Front and back of a 30 kg humanoid's trunk frame; one form for both, 60 a year. Points are (±x, z) in mm from midline and floor.

- Hip mounts, edge-on at 45°: M4 (109.6, 685), (70, 645.4); 4 mm dowels, here and at the shoulders 3.5 proud with a 0.4 chamfer, (103.6, 678.2), (76.8, 651.4).
- Shoulder mounts: M4 (167, 1108), (167, 1152); dowels (167, 1119), (167, 1141).
- Webs, 6 thick, x = 59: 12 mm tenons at 783, 1053; five M3, every 90 from 738.
- Shelf and deck, 6 thick, undersides 784 and 1170: 24 mm middle tenons; M3 (47, 787), (85, 1173).
- Battery, 77 wide, 139 high, passes above the shelf; M4 (48, 868).
- Handle: M4 (26, 1138), (26, 1158).
- Covers: M3 (52, 755), (52, 928), (78, 1024), (148, 1148).
- Electric units: M3 at x = 45, z = 808, 852, 902, 977, 1043, 1112; (34, 1078).

One hip puts 80 N m into both plates, in their plane.

Everything here lies in one plane, so I laser-cut it from 4 mm 6061-T6 sheet. Threads and dowel holes follow in a jig. Each plate carries the holes for both faces, which makes front and back one part.

The outline follows the mounts: an inverted V at the hips, a 130 mm waist, and 344 mm across the shoulders. A 78 by 140 mm window passes the battery and leaves 26 mm of plate on each side. Further windows save weight.

Web tenons get closed slots with 0.2 mm of play. The shelf's and deck's notches are open upward and start 0.5 mm low, so a thick sheet still fits.

Dowel holes are 4.1 mm for 4 mm dowels, because each mount has two and their distance scatters. At the hip each plate takes 40 N m over dowels 38 mm apart: 1,050 N each. The dowels stand 3.5 mm into the sheet and bear on 3.1 mm, short of their chamfer: 1,050/(4 × 3.1) = 85 MPa on the hole, without counting the screws' friction.

The model, in FreeCAD:

```python
"""Trunk plate. Front and rear alike; its x and y are the robot's X and Z."""

import FreeCAD as App
import Part
from FreeCAD import Vector

HIP_X, HIP_Z, HIP_SLANT = 145, 610, 45
SHOULDER_X, SHOULDER_Z = 230, 1130
CLEAR = {3: 3.4, 4: 4.5}


def both(*points):
    """Each point and its mirror image in the first coordinate."""
    return [(s * a, b) for a, b in points for s in (1, -1)]


LARGE = dict(out=10, plate=6)
MEDIUM = dict(out=8, plate=5)
HIP_BRACKET = dict(wall_t=7, reach=63)
SHOULDER_BRACKET = dict(wall_t=6, reach=50)
PITCH_FLANGE = HIP_BRACKET["reach"] + HIP_BRACKET["wall_t"]  # from the hip centre, along the slanted axis
FRAME_T = 4
WAIST_X = 65
DECK_Z, SHELF_Z, DECK_T = 1170, 784, 6
DECK_SCREWS, SHELF_SCREWS = 85, 47
TENON = dict(web=12, cross=24, play=0.2, below=0.5)  # they locate webs, deck and shelf in the trunk plates; below is room for a thick sheet
WEB = dict(x=56, t=6, posts=[738 + 90 * k for k in range(5)], tenons=(783, 1053))  # two trusses close the frame to a box
BATTERY = dict(size=(77, 120, 139), play=0.5, ear=(48, 78))
BATTERY_Z = SHELF_Z + DECK_T
FRAME_WINDOW_W = BATTERY["size"][0] + 2 * BATTERY["play"]
FRAME_WINDOWS = [(728, 776), (BATTERY_Z, BATTERY_Z + BATTERY["size"][2] + 2 * BATTERY["play"]), (944, 1066), (1090, 1122)]
WING_WINDOW = [(68, 1042), (140, 1110), (140, 1134), (100, 1156), (68, 1156)]
MOUNT_DOWEL = dict(hole=4.1)  # two in each edge of a mount locate it and back its screws; the plates' holes take up the scatter of their distance
HIP_MOUNT = dict(flat=33, screws=both((28, 2)), dowels=both((19, 2.5)))
SHOULDER_FRONT_X = SHOULDER_X - SHOULDER_BRACKET["reach"] - SHOULDER_BRACKET["wall_t"] - MEDIUM["out"]
SHOULDER_MOUNT = dict(screws=both((22, 1)), dowels=both((11, 1)))
COMPUTER = dict(z=1010, screws=both((45, 33), (45, -33)))
BATTERY_SOCKET = dict(z=808, screws=both((45, 0)))
FUSE = dict(z=852, screws=both((45, 0)))
CONTACTOR = dict(z=902, screws=both((45, 0)))
BELLY_SCREWS, CHEST_SCREWS = both((52, 755), (52, 928)), both((78, 1024), (148, 1148))
RADIO = dict(z=1078, screws=both((34, 0)))
SHUNT = dict(z=1112, screws=both((45, 0)))  # 45 above the power board, for the plugs at that edge and their leads' bends
HANDLE = dict(screws=both((26, 1138), (26, 1158)))


def facing(origin, normal, x_dir):
    return App.Placement(origin, App.Rotation(x_dir, normal.cross(x_dir), normal, "ZXY"))


def under(z):
    """Looks down; its points are those of the top view, mirrored in y."""
    return facing(Vector(0, 0, z), Vector(0, 0, -1), Vector(1, 0, 0))


def polygon(points, radius):
    """A prism as thick as the plate, with rounded corners."""
    corners = [Vector(x, y, 0) for x, y in points]
    prism = Part.Face(Part.makePolygon(corners + corners[:1])).extrude(Vector(0, 0, FRAME_T))
    return prism.makeFillet(radius, [e for e in prism.Edges if e.BoundBox.ZLength > FRAME_T / 2])


def rectangle(x, y, width, height):
    """A prism as thick as the plate, from the middle of its lower edge."""
    return Part.makeBox(width, height, FRAME_T, Vector(x - width / 2, y, 0))


def mirrored(half):
    """An outline that is symmetric in its first coordinate, from one half."""
    return half + [(-a, b) for a, b in reversed(half) if a]


def drill(points, d):
    return [Part.makeCylinder(d / 2, FRAME_T, Vector(x, y, 0)) for x, y in points]


SLANT = App.Rotation(Vector(0, 1, 0), -HIP_SLANT)  # its z runs up the hip pitch axis, into the pelvis
PELVIS = App.Placement(Vector(HIP_X, 0, HIP_Z), SLANT)
HIP_MOUNT_AT = PELVIS * under(PITCH_FLANGE + LARGE["out"])  # in the module's place
SHOULDER_MOUNT_AT = facing(Vector(SHOULDER_FRONT_X, 0, SHOULDER_Z), Vector(1, 0, 0), Vector(0, 0, 1))


def on_plate(at, points):
    """The robot's (X, Z) of points (x, z) of a mount, on both sides."""
    return both(*[(p.x, p.z) for p in (at.multVec(Vector(x, 0, z)) for x, z in points)])


MOUNT_SCREWS = on_plate(HIP_MOUNT_AT, HIP_MOUNT["screws"]) + on_plate(SHOULDER_MOUNT_AT, SHOULDER_MOUNT["screws"])
MOUNT_DOWELS = on_plate(HIP_MOUNT_AT, HIP_MOUNT["dowels"]) + on_plate(SHOULDER_MOUNT_AT, SHOULDER_MOUNT["dowels"])
CROSS_SCREWS = both((DECK_SCREWS, DECK_Z + DECK_T / 2), (SHELF_SCREWS, SHELF_Z + DECK_T / 2), *[(WEB["x"] + WEB["t"] / 2, z) for z in WEB["posts"]])
BATTERY_SCREWS = both((BATTERY["ear"][0], BATTERY_Z + BATTERY["ear"][1]))


def unit_screws(unit):
    return [(x, unit["z"] + z) for x, z in unit["screws"]]


edge, crown, t = SHOULDER_FRONT_X + MEDIUM["plate"] + 1, DECK_Z + DECK_T + 2, TENON
low, high = sorted(on_plate(HIP_MOUNT_AT, both((HIP_MOUNT["flat"], LARGE["plate"] + 1)))[::2])
outline = [(0, low[1] + low[0]), low, high, (WAIST_X, 737), (WAIST_X, 985), (edge, SHOULDER_Z - 34), (edge, SHOULDER_Z + 30), (DECK_SCREWS + 15, crown)]
plate = polygon(mirrored(outline), 3)

cuts = []
for start, end in FRAME_WINDOWS:
    cuts.append(polygon(mirrored([(FRAME_WINDOW_W / 2, start), (FRAME_WINDOW_W / 2, end)]), 8))
for s in (1, -1):
    cuts.append(polygon([(s * x, z) for x, z in WING_WINDOW], 8))
for x, z in both(*[(WEB["x"] + WEB["t"] / 2, z) for z in WEB["tenons"]]):
    cuts.append(rectangle(x, z - (t["web"] + t["play"]) / 2, WEB["t"] + t["play"], t["web"] + t["play"]))
for z in (SHELF_Z - t["below"], DECK_Z - t["below"]):
    cuts.append(rectangle(0, z, t["cross"] + t["play"], 2 * DECK_T))

cuts += drill(MOUNT_SCREWS, CLEAR[4])
cuts += drill(MOUNT_DOWELS, MOUNT_DOWEL["hole"])
cuts += drill(CROSS_SCREWS, CLEAR[3])
cuts += drill(BELLY_SCREWS + CHEST_SCREWS + [p for unit in (COMPUTER, RADIO, SHUNT, BATTERY_SOCKET, FUSE, CONTACTOR) for p in unit_screws(unit)], 3)
cuts += drill(HANDLE["screws"] + BATTERY_SCREWS, 4)

result = plate.cut(cuts)
Part.show(result)
```
